In a drone's direct-drive motor, this part holds the fixed windings and the rotor's bearings in line. Datum: the flat top of the motor base, z up along the axis.

- Two bearings, 32 mm outside and 9 mm wide: the lower from z = -2 to 7, its first 2 mm in the base's own bore, the upper from 26 to 35. Keep 28 mm diameter clear through the middle for what turns.
- The stator has a 72 mm bore, is 18 mm high and sits from z = 19 to 37. Its bore has a half-round key of 3 mm radius, centred 37 mm out at 45 degrees.
- Windings hang down to z = 14 outside 83 mm diameter. The rotor's cap turns above z = 39.
- The base offers four screw holes for M4 on a 54 mm circle, at 45 degrees to the axes.
- Loads: 343 N of lift through the upper bearing, 16 N m of torque.
- As light as practical. 400 a year.

Alignment rules this part, so stator seat and bearing bore are turned on one piece of 6061-T6. A single 32 mm bore takes both bearings. The lower one stands 7 mm in it and 2 mm in the base, and so centres the carrier too.

Lift pushes the upper bearing against a 3 mm lip with a 28 mm opening, which touches only the outer ring. The stator rests on a shoulder at z = 19, from the 76 mm foot to a 71.96 mm seat, and a milled groove takes its key.

Four windows are milled right through, leaving spokes 11 mm wide. They save about 145 g a motor. The spokes lie at 45 degrees, where the four M4 threads, 12 mm deep, need the metal. A wall of 4 mm stays round the bearings and 3.5 mm under the stator.

CAD program (OpenSCAD, mm):

```openscad
// Stator carrier. One bore takes both bearings; the lip above them holds the lift.
// The flat top of the motor base is z = 30 here, so every height is 30 more than in the brief.

$fn = 192;
eps = 0.01;

PITCH = 0.7;  // M4
PLATE_Z = 20;
PLATE_T = 10;
PLATE_TOP = PLATE_Z + PLATE_T;
BEARING_D = 32;
BEARING_W = 9;
BEARING_ZS = [28, 56];
CARRIER_D = 76;
CARRIER_TOP = 68;
CARRIER_LIP = 28;
STATOR_BORE = 72;
CARRIER_HUB = 20;
CARRIER_RIM = 32.5;
SPOKE = 11;
CARRIER_PCD = 54;
CARRIER_THREAD = 12;
KEY_R = 3;  // the stator's half-round key
KEY_AT = 37;
STATOR_Z = 49;

// A blind thread, with three pitches of core hole under it.
module tapped(d, pitch, depth) {
    translate([0, 0, -eps]) {
        cylinder(d = d, h = depth + eps);
        cylinder(d = d - pitch, h = depth + 3 * pitch + eps);
    }
}

module carrier_windows() {
    offset(r = 5.3) offset(delta = -5.3)
        difference() {
            circle(CARRIER_RIM);
            circle(CARRIER_HUB);
            for (angle = [45, 135])
                rotate(angle) square([CARRIER_D, SPOKE], center = true);
        }
}

CARRIER_PROFILE = [
    [BEARING_D / 2 + 0.4, PLATE_TOP],
    [CARRIER_D / 2, PLATE_TOP],
    [CARRIER_D / 2, STATOR_Z],
    [STATOR_BORE / 2 - 0.02, STATOR_Z],
    [STATOR_BORE / 2 - 0.02, CARRIER_TOP - 0.5],
    [STATOR_BORE / 2 - 0.52, CARRIER_TOP],
    [CARRIER_LIP / 2, CARRIER_TOP],
    [CARRIER_LIP / 2, BEARING_ZS[1] + BEARING_W],
    [BEARING_D / 2, BEARING_ZS[1] + BEARING_W],
    [BEARING_D / 2, PLATE_TOP + 0.4]
];

module carrier() {
    difference() {
        rotate_extrude() polygon(CARRIER_PROFILE);

        translate([0, 0, PLATE_TOP - eps])
            linear_extrude(CARRIER_TOP - PLATE_TOP + 2 * eps) carrier_windows();

        rotate(45) translate([KEY_AT, 0, STATOR_Z])
            cylinder(r = KEY_R, h = CARRIER_TOP - STATOR_Z + eps);

        for (a = [45 : 90 : 315])
            rotate(a) translate([CARRIER_PCD / 2, 0, PLATE_TOP])
                tapped(4, PITCH, CARRIER_THREAD);
    }
}

carrier();
```
